Three thin cables on a lift truck run over a plastic pulley that hangs under the mast's moving head plate. One of these parts stands on each side of the pulley and holds its pin.

- Pulley: 116 mm in diameter, 39 wide, on a fixed 12 mm pin. It needs 40 between the two parts.
- Pin axis: 73 below the flat underside of the steel head plate.
- Beside each part, 62.5 from its outer face, stands a chain wheel's steel cheek, 10 thick. It is welded to the same head plate and covers the line of the pin.
- A steel strip 40 wide, 60 long and 5 thick bridges the gap over the pulley, with its underside 60 above the axis, and keeps the cables in their grooves. It is fixed to both parts.
- The cables pull with up to 100 N on each side of the pulley.
- Output: 400 a year. Fibre dust, indoors.

With 200 N on the pulley each cheek carries 100 N, or 100 / (12 x 5) = 1.7 MPa at the pin. Strength isn't the question; the pin lying square is. So I use 5 mm S235, laser-cut and welded by its top edge to the head plate.

It is 60 wide, as long as the keeper strip, which is welded between the two cheeks and sets their 40 mm gap. The sides run straight from the plate down to the pin's level and end in a round nose 28 below the axis.

Welding pulls thin plates out of line, and under the head plate the chain wheels' cheeks leave only 62.5 beside each part, too little for a reamer about 150 long. So the keeper strip is welded between the two cheeks first, and the holes are then reamed to 12 mm through both together on the bench. The laser cuts them at 11.5, because holes cut at the finished size would leave the reamer nothing. A plain 12 mm pin, 55 long, keeps the holes in line while the top edges are welded to the head plate, and those bores are masked from the paint.

CAD program (build123d, mm):

```python
"""Pulley cheek, drawn flat about the pin's axis; y points up, to the edge that is welded to the head plate."""

import math
from build123d import *

HEAD_TOP = 2005
HEAD_T = 40
HEAD_Z = HEAD_TOP - HEAD_T
PULLEY_Z = 1892
PULLEY_CHEEK_T = 5
PULLEY_CHEEK_W = 60
PULLEY_PIN = 12
CUT = Mode.SUBTRACT


def rounded_path(corners, closed):
    """Lines and arcs through corners (x, y) or (x, y, radius)."""
    points, edges, ends = [Vector(c[0], c[1]) for c in corners], [], []
    for k, p in enumerate(points):
        radius = corners[k][2] if len(corners[k]) > 2 and (closed or 0 < k < len(points) - 1) else 0
        if not radius:
            ends.append((p, None, p))
            continue
        a, b = (points[k - 1] - p).normalized(), (points[(k + 1) % len(points)] - p).normalized()
        half = math.acos(a.dot(b)) / 2
        ends.append((p + a * (radius / math.tan(half)), p + (a + b).normalized() * (radius / math.sin(half) - radius), p + b * (radius / math.tan(half))))
    for k, (start, mid, end) in enumerate(ends):
        if mid is not None:
            edges.append(Edge.make_three_point_arc(start, mid, end))
        following = ends[(k + 1) % len(ends)][0]
        if (closed or k < len(ends) - 1) and (following - end).length > 1e-6:
            edges.append(Edge.make_line(end, following))
    return edges


def outline(*corners):
    """A face through corners (x, y) or (x, y, radius)."""
    turning = sum(a[0] * b[1] - b[0] * a[1] for a, b in zip(corners, (*corners[1:], corners[0])))
    return Face(Wire(rounded_path(corners if turning > 0 else corners[::-1], True)))


def mirrored(*corners):
    """The corners of the right half, then those of the left."""
    return (*corners, *[(-c[0], *c[1:]) for c in corners[::-1]])


def holes(d, points):
    """Round holes in the open sketch."""
    with Locations(*points):
        Circle(d / 2, mode=CUT)


width = PULLEY_CHEEK_W
drop = HEAD_Z - PULLEY_Z
nose = 28
bore = PULLEY_PIN - 0.5  # as laser-cut; reamed to the pin's size through both cheeks, once the keeper strip joins them
t = PULLEY_CHEEK_T

with BuildPart() as cheek:
    with BuildSketch():
        add(outline(*mirrored((width / 2, -nose, min(nose, width / 2 - 1)), (width / 2, drop))))
        holes(bore, [(0, 0)])
    extrude(amount=t)

result = cheek.part
```
